A block gripper on a contest robot is an open-bottomed box. This part is its fixed side: blocks are pressed against it, and the whole gripper hangs from it.

Datum: lower front corner, y rearward, z up.

- The box is 220 mm deep and 205 mm high over its roof. The roof is 4 mm thick, with a 2 mm rebate for this part.
- Two end panels, 4 mm thick, stand across it with their outer faces at y 0 and 220. They should be located by this part and stiffen it.
- Two hangers on the outer face: M3 at (133, 152), (133, 180), (168, 95) and (168, 123).
- Winding gearbox on the outer face: M3 at (111, 35) and (159, 35). Shaft bearer: screw at (36, 25).
- The closing string, 0.6 mm, passes through at (17, 20) with up to 47 N.
- A block near the foot presses back with about 45 N.
- Make one a year.

This wall has to stay flat under a grip force near its free lower edge. I rout it from 4 mm plywood, 220 x 203 mm. The top 2 mm enter the roof's rebate.

The end panels stand in rebates 2 mm deep along the front and rear edges. These set the panels square without a jig, give the glue two faces, and make the panels into ribs. The rebates have 0.1 mm of play for glue.

The lower edge then spans about 212 mm between the ribs. With 45 N at the middle and only the lowest 40 mm carrying it, the stress is 45 x 212/4 ÷ 107 = 22 MPa. Three-ply birch of 4 mm bears about 65 MPa along its face grain, but only about 10 MPa across it. The face grain must therefore run from front to rear, along the 220 mm.

The same strip then bows by 45 x 212³ ÷ (48 x 16,000 x 213) = 2.6 mm. That is flat enough for a grip, as the closing string winds in by as much.

All holes are 3.4 mm, including the string's. One hole size then serves hangers, gearbox, bearer and string, and they are cut in the same set-up as the rebates.

The string's hole is lined with a brass eyelet, 3 mm outside and 6 mm long, which fits the common 3.4 mm. The string comes off a bobbin 12 mm wide and only 9 mm from the wall, so it can lean by some 30° and press on the hole's edge with 47 x sin 30° = 24 N. At 0.6 mm thick it would saw into bare plywood. I set the eyelet before the gearbox and bobbin go on. Its smooth head lies on the outer face, toward the bobbin, and the 2 mm that stand out beyond the plywood are rolled over the inner face.

The model, in FreeCAD:

```python
"""Box wall, lying on its outer face: from the lower front corner x runs to the rear, y up the wall and z into the box."""

import FreeCAD as App
import Part
from FreeCAD import Vector

CLEAR_3 = 3.4
PLY, REBATE, GLUE_PLAY, ROUTER_R = 4, 2, 0.1, 2  # rebates in the plywood
BOX_AT = (163, -192, 180)
BOX_DEPTH = 220
BOX_HEIGHT = 205
HANGER_HOLES = (22, 50)
HANGERS = [(-59, 382), (-24, 325)]  # y and height of the web, from the robot's datum, as is BOX_AT
HANGER_SCREWS = [(y, z - h) for y, z in HANGERS for h in HANGER_HOLES]
LEVER_Y = 17
EYE_Z = 20  # the string's hole, lined with a brass eyelet 3 x 6
WORM_Z = 15
WORM_EAR_Y = 24
WORM_EAR_Z = 20
BEARER_SCREW_Z = 10
WORM_SPAN, BEARER_SPAN = 118, 19  # from the bobbin to the gearbox, and to the bearer


def panel(width, height, holes, grooves):
    """Routed plywood: grooves (x0, x1, y0, y1) lie in the upper face."""
    part = Part.makeBox(width, height, PLY)
    cutters = [Part.makeCylinder(CLEAR_3 / 2, PLY + 2, Vector(x, y, -1)) for x, y in holes]
    for x0, x1, y0, y1 in grooves:
        cutters.append(Part.makeBox(x1 - x0, y1 - y0, REBATE + 1, Vector(x0, y0, PLY - REBATE)))
    return part.cut(cutters).removeSplitter()


OUT = 4  # a groove that is open at an edge runs this far past it
WALL_SEAT = PLY + GLUE_PLAY
WALL_HEIGHT = BOX_HEIGHT - PLY + REBATE


def box_wall_grooves(depth, foot=-OUT):
    return [(-ROUTER_R, WALL_SEAT, foot, WALL_HEIGHT + OUT), (depth - WALL_SEAT, depth + ROUTER_R, foot, WALL_HEIGHT + OUT)]


def winder_holes(way):
    """The worm gearbox's ears, the shaft bearer's screw and the string's way; the gearbox lies that way from the bobbin."""
    ears = [(LEVER_Y + way * WORM_SPAN + s * WORM_EAR_Y, WORM_Z + WORM_EAR_Z) for s in (-1, 1)]
    return [*ears, (LEVER_Y + way * BEARER_SPAN, WORM_Z + BEARER_SCREW_Z), (LEVER_Y, EYE_Z)]


hangers = [(y - BOX_AT[1], z - BOX_AT[2]) for y, z in HANGER_SCREWS]

result = panel(BOX_DEPTH, WALL_HEIGHT, winder_holes(1) + hangers, box_wall_grooves(BOX_DEPTH))
Part.show(result)
```
